We need the base of a 1 mg laboratory balance; everything stands on it. Origin: bench level below the pan's centre, y rearward, mm.

Weighing cell: 18 wide, underside z 20 (z 10 behind y −102), M4 screws at (0, −118), (0, −139). It must not turn. Overload puts 16.5 N on it at y 0.

M3 screws at z 15: cover (±52, −35), lifter (±26, 48), sensor board (32, −96), (32, −44). The cover's front and rear walls, y −112 and 63, also end at z 15, its side walls, x ±44, at z 17.5 except at the screws. The lifter rests at (±26, 26), z 15, too. At z 23: main board (±65, 71), (±65, 104.5), (−4, 104.5).

Housing: 219 × 317 outside, from y −198 to 119, 3 thick, lower edge arched to z 50; 3.5 mm screws from below at (±81, −90), (±81, 46), meeting its bosses at z 58.

Front feet: M6 at (±86, −146), wheels 33 across, their tops z 7.5. Rear foot: 4 high, (0, 98).

Hook's wire: (0, 17.5).

It carries 47 N plus a 50 N press, and earths the pan. Ethanol wipes. 4,000 a year.

The base must hold the cell still, carry the balance and conduct to earth. At 4,000 a year I die-cast it in aluminium A380, with 3 mm walls and the bosses cast on. Plastic would creep under the cell's screws and would not conduct.

An overload pulls the front cell screw with 16.5 × 118 / 21 = 93 N. Both screws therefore have threads 10 mm deep, with a rib between them. The seat is milled, and shoulders 4 mm high and 18.04 mm apart keep the 18 mm cell from turning.

The underside lies 4 mm above the bench. At the front it rises to 10 mm, which leaves 2.5 mm over the foot wheels. Their M6 threads are 13 mm long.

A rim stands 2.5 mm up inside the housing with 0.6 mm play. It pilots the housing and shuts out draughts. Hollow pillars let the housing screws in from below, and a 16 mm hole passes the hook's wire.

The model, in FreeCAD:

```python
"""Base."""

import math

import FreeCAD as App
import Part
from FreeCAD import Vector

SIDES = (1, -1)
TAP_DRILL = {3: 2.5, 4: 3.3, 6: 5}
WALL, FRONT, REAR = 3, -198, 119
FLANK = [(109.5, 15), (108.2, 45), (105.2, 76)]  # x, z of the crowned side
FRONT_R, FRONT_Z, REAR_R, REAR_Z, LEAN = 440, 26, 665, 17, (9, 11)  # bowed ends, leaning in
ARCH = [(-205, 24), (-183, 30.5), (-150, 40), (-115, 47.5), (-80, 50), (-40, 47.5), (13, 38.5), (60, 28.5), (125, 15.5)]  # y, z of the lower edge
PILLARS, PILLAR_TOP = [(s * 81, y) for s in SIDES for y in (-90, 46)], 58
FLOOR, BASE_WALL, BASE_LAP, RIM_PLAY = 4, 3, 2.5, 0.6
BASE_FLANK = [(99.5, FLOOR), (102, 25), (104, 55)]
STEP_Y, STEP_RUN, STEP_Z = -104, 10, 10  # raised over the levelling feet
CHIN_Y, CHIN, BASE_REAR, BASE_REAR_LEAN = -171, 48, 111, 12
FEET = [(s * 86, -146) for s in SIDES]
FOOT_BOSS_TOP = 23
SEAT, BASE_TAP, PAD_STOCK = 15, 6.5, 0.5  # seats of cover, cell board and lifter frame
SHOULDER_H, HEEL_PLAY, HOOK_HOLE, HOOK_Y = 4, 0.04, 16, 17.5  # the cell's heel lies between milled shoulders
BOARD_Z = 23
BOARD_HOLES = [(s * 65, y) for s in SIDES for y in (71, 104.5)] + [(-4, 104.5)]
CELL_T = 18
SLOT = 4
SLIT_Z = (35, 57)
HEEL_END, HEEL_Z, HEEL_HOLES = -145, (20, SLIT_Z[0] - SLOT / 2), [(0, -118), (0, -139)]
CELL_BOARD_HOLES = [(32, -96), (32, -44)]
STAND_HOLES = [(s * 26, 48) for s in SIDES]
STAND_PADS = [(s * 26, 26) for s in SIDES]
COVER_X = 44
COVER_Y = (-112, 63)
COVER_HOLES = [(s * 52, -35) for s in SIDES]


def rectangle(xs, ys, z, r=0):
    """The outline of a rectangle at height z, with corners of radius r."""
    (x0, x1), (y0, y1) = xs, ys
    if not r:
        return Part.makePolygon([Vector(x0, y0, z), Vector(x1, y0, z), Vector(x1, y1, z), Vector(x0, y1, z), Vector(x0, y0, z)])
    centres = [(x1 - r, y1 - r), (x0 + r, y1 - r), (x0 + r, y0 + r), (x1 - r, y0 + r)]
    arcs = [Part.makeCircle(r, Vector(x, y, z), Vector(0, 0, 1), 90 * i, 90 * i + 90) for i, (x, y) in enumerate(centres)]
    edges = []
    for arc, following in zip(arcs, arcs[1:] + arcs[:1]):
        edges += [arc, Part.makeLine(arc.Vertexes[-1].Point, following.Vertexes[0].Point)]
    return Part.Wire(edges)


def block(xs, ys, z0, z1, draft=0.5, r=0):
    """A rectangle at z0, drawn to z1; it narrows by the draft, or widens if that is negative."""
    d = abs(z1 - z0) * math.tan(math.radians(draft))
    foot = rectangle(xs, ys, z0, r)
    end = rectangle((xs[0] + d, xs[1] - d), (ys[0] + d, ys[1] - d), z1, r - d if r else 0)
    return Part.makeLoft([foot, end], True, True)


def boss(places, d, z0, z1, draft=1.0):
    """Round bosses or cored holes, d across at z0, widening toward z1."""
    height = abs(z1 - z0)
    points = [Vector(x, y, min(z0, z1)) for x, y in places]
    if not draft:
        return [Part.makeCylinder(d / 2, height, p) for p in points]
    radii = d / 2, d / 2 + height * math.tan(math.radians(draft))
    low, high = radii if z1 > z0 else radii[::-1]
    return [Part.makeCone(low, high, height, p) for p in points]


def tapped(d, depth):
    """A blind thread along -z, drilled 2 deeper."""
    r = TAP_DRILL[d] / 2
    profile = [(0, 0), (d / 2, 0), (d / 2, -depth), (r, -depth), (r, -depth - 2), (0, -depth - 2 - 0.6 * r), (0, 0)]
    face = Part.Face(Part.makePolygon([Vector(x, 0, z) for x, z in profile]))
    return face.revolve(Vector(0, 0, 0), Vector(0, 0, 1), 360)


def bowed(y, z, radius, lean):
    """All that lies behind a bowed end face, which passes through y at height z."""
    out = 1 if y > 0 else -1
    slope = math.tan(math.radians(lean))
    return Part.makeCone(radius + z * slope, radius + (z - 90) * slope, 90, Vector(0, y - out * radius, 0))


def flanked(flank, inset):
    """All that lies between two crowned sides."""
    right = [Vector(x - inset, -220, z) for x, z in flank]
    left = [Vector(-p.x, p.y, p.z) for p in right]
    top = Part.makePolygon([right[2], Vector(right[2].x - 1, -220, 85), Vector(1 - right[2].x, -220, 85), left[2]])
    outline = Part.Wire([
        Part.Arc(right[0], right[1], right[2]).toShape(),
        *top.Edges,
        Part.Arc(left[2], left[1], left[0]).toShape(),
        Part.makeLine(left[0], right[0]),
    ])
    return Part.Face(outline).extrude(Vector(0, 440, 0))


def below_arch(lift=0.0, half=150):
    """All that lies under the housing's lower edge."""
    points = [Vector(-half, y, z + lift) for y, z in ARCH]
    curve = Part.BSplineCurve()
    curve.interpolate(points)
    rest = Part.makePolygon([
        points[-1],
        Vector(-half, 170, points[-1].z),
        Vector(-half, 170, -50),
        Vector(-half, -250, -50),
        Vector(-half, -250, points[0].z),
        points[0],
    ])
    return Part.Face(Part.Wire([curve.toShape(), *rest.Edges])).extrude(Vector(2 * half, 0, 0))


def round_corners(body, radius):
    """Rounds the upright edges between the sides and the ends."""
    edges = []
    for e in body.Edges:
        middle = (e.FirstParameter + e.LastParameter) / 2
        if abs(e.CenterOfMass.x) > 90 and abs(e.tangentAt(middle).z) > 0.6:
            edges.append(e)
    return body.makeFillet(radius, edges)


def housing_room(inset):
    """The lower part of the housing's inside, with round corners."""
    room = Part.makeBox(240, 345, 44, Vector(-120, -215, 16))
    room = room.common(flanked(FLANK, inset))
    room = room.common(bowed(FRONT + inset, FRONT_Z, FRONT_R - inset, LEAN[0]))
    room = room.common(bowed(REAR - inset, REAR_Z, REAR_R - inset, LEAN[1]))
    return round_corners(room, WALL / 2)


def base_body(inset):
    """The outer form of the base, moved inward by the inset."""
    y, low, high = STEP_Y + inset / 3, FLOOR + inset, STEP_Z + inset
    side = [(130, low), (130, 54), (-210, 54), (-210, high), (y - STEP_RUN, high), (y, low), (130, low)]
    body = Part.Face(Part.makePolygon([Vector(-120, *p) for p in side])).extrude(Vector(240, 0, 0))
    body = body.common(flanked(BASE_FLANK, inset))
    body = body.common(bowed(FRONT + 4.7 + inset, FRONT_Z, FRONT_R - 4.7 - inset, -2))
    body = body.common(bowed(CHIN_Y + inset / math.cos(math.radians(CHIN)), STEP_Z, 400, -CHIN))
    body = body.common(bowed(BASE_REAR - inset, FLOOR, REAR_R, -BASE_REAR_LEAN))
    return round_corners(body, 5 - inset)


# casting
inside = FLOOR + BASE_WALL - 1
base = base_body(0).common(below_arch(BASE_LAP))
rim = housing_room(WALL + RIM_PLAY).common(below_arch(BASE_LAP)).cut(below_arch())
base = base.fuse(rim)  # rim that pilots the housing and shuts out draughts
base = base.cut(base_body(BASE_WALL))
outer, inner = (
    block((-COVER_X - w, COVER_X + w), (COVER_Y[0] - w, COVER_Y[1] + w), SEAT - 0.5, inside, draft, 2)
    for w, draft in ((0.5, -2), (-2, 2))
)
base = base.fuse(outer.cut(inner).common(base_body(1)))  # curb under the cell cover
base = base.fuse(boss(COVER_HOLES + STAND_HOLES + CELL_BOARD_HOLES, 7, SEAT, inside, 2))
base = base.fuse(boss(STAND_PADS, 4, SEAT, inside, 2))
base = base.fuse(boss(BOARD_HOLES, 6.4, BOARD_Z, inside, 2))
base = base.fuse(boss(HEEL_HOLES, 8.5, HEEL_Z[0] + PAD_STOCK, STEP_Z + 1, 2))
for _, y in HEEL_HOLES:  # saddles of the cell's heel
    base = base.fuse(block((-CELL_T / 2 - 4, CELL_T / 2 + 4), (y - 1.8, y + 1.8), HEEL_Z[0] + SHOULDER_H, STEP_Z + 1, -2))
    base = base.cut(block((1 - CELL_T / 2, CELL_T / 2 - 1), (y - 3, y + 3), HEEL_Z[0] + PAD_STOCK, HEEL_Z[0] + SHOULDER_H, -3))
base = base.fuse(block((-1.3, 1.3), (CHIN_Y + 2, HEEL_HOLES[0][1]), HEEL_Z[0] - 2, STEP_Z + 1, -2))  # rib under the cell's heel
base = base.fuse(boss(FEET, 11, FOOT_BOSS_TOP, STEP_Z + 1, 2))
base = base.cut(boss(FEET, 3.6, STEP_Z, FOOT_BOSS_TOP, 2))
base = base.fuse(boss(PILLARS, 13, PILLAR_TOP, inside, 2))
base = base.cut(boss(PILLARS, 8, PILLAR_TOP - 3, FLOOR, 2))
base = base.cut(boss(PILLARS, 4, PILLAR_TOP, PILLAR_TOP - 3, 3))

# machining
half = (CELL_T + HEEL_PLAY) / 2
base = base.cut(block((-half, half), (HEEL_END - 2, COVER_Y[0]), HEEL_Z[0], HEEL_Z[1], 0))  # milled seat of the cell
base = base.cut(boss(HEEL_HOLES, 4, 0, HEEL_Z[0], 0))
base = base.cut(boss(FEET, 6, 0, FOOT_BOSS_TOP, 0))
base = base.cut(boss([(0, HOOK_Y)], HOOK_HOLE, FLOOR, FLOOR + BASE_WALL, 0))
threads = [Vector(x, y, SEAT) for x, y in COVER_HOLES + STAND_HOLES + CELL_BOARD_HOLES]
threads += [Vector(x, y, BOARD_Z) for x, y in BOARD_HOLES]
base = base.cut([tapped(3, BASE_TAP).translated(p) for p in threads])

result = base.removeSplitter()
Part.show(result)
```
